In a toy cart's distance meter this block carries an upright pointer shaft, and 50,000 are needed a year. The datum is a fixed horizontal cross axle, 4.7 mm over the tips with 1.86 mm ribs level and upright, which the block must grip and still slide along by hand at 10 to 30 N; 8 mm ahead of it an upright push-in pin (4.7 mm shank, 4.95 mm ribs, 5.8 mm collar entering 0.75 mm, and a 5.3 mm snap lip at its foot, which ends 3.9 mm below the datum) enters from above, and 16 mm ahead a 4.7 mm cross shaft turns freely at about 100 rpm with a side load of 2 N. A dial rests on the top face 3.9 mm above the datum, a gear runs 4.1 mm below it, spacers touch both sides at 3.9 mm from the middle, and a worm 9.8 mm across lies parallel to the axle, 24 mm ahead and 8 mm below.

One piece with holes in two directions keeps the shaft square to the axle, where a stack of plates would add up its play.

The two upright holes are 4.9 mm with recesses of 6.0 by 0.8 mm. The front one gives the shaft 0.2 mm of play; the other grips the pin's ribs by 0.05. The nose ends 19.7 mm from the datum, and its lower edge clears the worm by about 1 mm.

The cross hole grips two of the axle's tips, 0.08 mm tight over a short land. A 1 mm slit leads to a small window in front of it, so the wall can spring. The window stops short of the pin hole, whose wall must stay whole.

Round the cross hole the block is 7.8 mm wide, because the spacers locate on those sides. Further forward 7.4 mm is enough.

I mould it in ABS for stable size. The mould halves form the upright holes, and two side cores meet in the cross hole.

The part in build123d (millimetres):

```python
"""Cross block. Cross hole along y at the origin, and two round holes along z for the disc pin and the pointer shaft."""

import math
from build123d import *

PITCH = 8.0
GAP = 0.2  # between neighbours on the grid
WIDTH = PITCH - GAP  # of a beam, along its holes
ROUND_D = 7.4  # a beam's height, and the flanges of bushes
HOLE_D = 4.9
RECESS_D = 6.0
RECESS_DEPTH, HOLE_EASE = 0.8, 0.3  # the ease leads a pin's lip into the hole from either side
AXLE_D, AXLE_RIB, AXLE_ROOT_R = 4.7, 1.86, 0.4  # runs in HOLE_D with 0.2 of play
LEAD_IN, LONG_LEAD_IN = 0.3, 1.6  # at a cross hole's mouth
SLIP, TIP_SLIP = 0.04, 0.08  # a gripping cross hole is this much over the axle at its flanks, which only key it, and at its two free tips
GRIP, GRIP_L = 0.08, 2.4  # the other two tips are this much tight over a land midway, and spring the wall oval
SLIDE = 0.14  # a sliding cross hole is this much over its shaft; here it only sets the wide end of the gripping arms' taper
SLIT = 1.0  # lets a grip spring
DRAFT = 0.8
POCKET_W, POCKET_DEPTH, POCKET_R, POCKET_DRAFT, COLLAR_R = 5.3, 3.4, 0.3, 1.5, 3.6
WINDOW_X, WINDOW_L = 3.35, 1.0
PIN_PLAY = 0.05  # between a collar, or a lip's ramp, and the floor of its recess


def cross(d=AXLE_D, rib=AXLE_RIB, corner_r=AXLE_ROOT_R):
    """The kit's axle section, or that of a hole for it."""
    with BuildSketch() as section:
        Rectangle(2 * d, rib)
        Rectangle(rib, 2 * d)
        fillet(section.vertices().sort_by_distance((0, 0, 0))[:4], corner_r)
        Circle(d / 2, mode=Mode.INTERSECT)
    return section.sketch


def cross_hole(length, grip=GRIP, lead=LEAD_IN, land=GRIP_L):
    """The kit's cross hole along z, centred. Its two arms along x taper to a land that grips; the other two stay clear, so that the wall can spring oval."""
    bore = cross(AXLE_D + TIP_SLIP, AXLE_RIB + SLIP) if grip else cross(AXLE_D + SLIDE, AXLE_RIB + SLIDE)
    mouth = cross(AXLE_D + 2 * LEAD_IN, AXLE_RIB + 2 * LEAD_IN, AXLE_ROOT_R - LEAD_IN)
    tight, clear = (AXLE_D - grip) / 2, (AXLE_D + SLIDE) / 2
    with BuildPart() as pads:
        with BuildSketch(Plane.XZ):
            Polygon((tight, 0), (tight, -land / 2), (clear, -length / 2), (clear, 0), align=None)
        revolve(axis=Axis.Z)
        Box(PITCH, AXLE_D / 2, length, mode=Mode.INTERSECT)
    with BuildPart() as hole:
        extrude(bore, amount=-length / 2)
        if grip:
            add(pads.part, mode=Mode.SUBTRACT)
        with BuildSketch(Plane.XY.offset(-length / 2)):
            add(mouth)
        extrude(amount=lead, taper=math.degrees(math.atan(LEAD_IN / lead)))
        mirror(about=Plane.XY)
    return hole.part


def pin_hole():
    """The kit's round hole along z, with a recess at each mouth."""
    floor = WIDTH / 2 - RECESS_DEPTH
    with BuildPart() as hole:
        with BuildSketch(Plane.XZ):
            Polygon((0, 0), (HOLE_D / 2, 0), (HOLE_D / 2, floor - HOLE_EASE), (HOLE_D / 2 + HOLE_EASE / 2, floor),
                    (RECESS_D / 2 - PIN_PLAY, floor), (RECESS_D / 2, WIDTH / 2), (0, WIDTH / 2), align=None)
            mirror(about=Plane.XZ)
        revolve(axis=Axis.Z)
    return hole.part


def pockets():
    """The two waisted pockets that core a beam out between two holes on the x axis."""
    with BuildPart() as pair:
        with BuildSketch(Plane.XY.offset(WIDTH / 2)) as waist:
            Rectangle(PITCH - COLLAR_R, POCKET_W)
            with GridLocations(PITCH, 0, 2, 1):
                Circle(COLLAR_R, mode=Mode.SUBTRACT)
            fillet(waist.vertices(), POCKET_R)
        extrude(amount=-POCKET_DEPTH)
        draft(pair.faces().filter_by(Axis.Z, reverse=True), Plane.XY.offset(WIDTH / 2), -POCKET_DRAFT)
        mirror(about=Plane.XY)
    return pair.part


def sprung_hole(window_l=WINDOW_L):
    """A gripping cross hole along z, slit through to a window toward x so that it springs; the window ends at the next hole's collar."""
    bore = cross_hole(WIDTH, lead=LONG_LEAD_IN)
    with BuildPart() as opening:
        with BuildSketch(Plane.XY.offset(WIDTH / 2)) as window:
            with Locations((WINDOW_X, 0)):
                Rectangle(window_l, POCKET_W, align=(Align.MIN, Align.CENTER))
            with Locations((PITCH, 0)):
                Circle(COLLAR_R, mode=Mode.SUBTRACT)
            fillet(window.vertices(), POCKET_R)
            Rectangle(WINDOW_X, SLIT, align=(Align.MIN, Align.CENTER))
        extrude(amount=-WIDTH / 2)
        draft(opening.faces().filter_by(Axis.Z, reverse=True), Plane.XY.offset(WIDTH / 2), -POCKET_DRAFT)
        mirror(about=Plane.XY)
        add(bore, rotation=(0, 0, 90))
    return opening.part


hole, pocket, grip = pin_hole(), pockets(), sprung_hole()
with BuildPart() as block:  # outline from above
    with BuildSketch():
        with Locations((1.5 * PITCH, 0)):
            SlotCenterToCenter(PITCH, ROUND_D)
        with Locations((PITCH / 2, 0)):
            Rectangle(PITCH / 2, ROUND_D, align=(Align.MIN, Align.CENTER))
    extrude(amount=WIDTH / 2, both=True, taper=DRAFT)
    with BuildSketch(Plane.XZ):
        Circle(ROUND_D / 2)
        Rectangle(WINDOW_X + WINDOW_L + SLIT / 2, ROUND_D, align=(Align.MIN, Align.CENTER))
    extrude(amount=WIDTH / 2, both=True)
    with Locations((PITCH, 0), (2 * PITCH, 0)):
        add(hole, mode=Mode.SUBTRACT)
    with Locations((1.5 * PITCH, 0)):
        add(pocket, mode=Mode.SUBTRACT)
    add(grip, rotation=(90, 0, 0), mode=Mode.SUBTRACT)

result = block.part
```
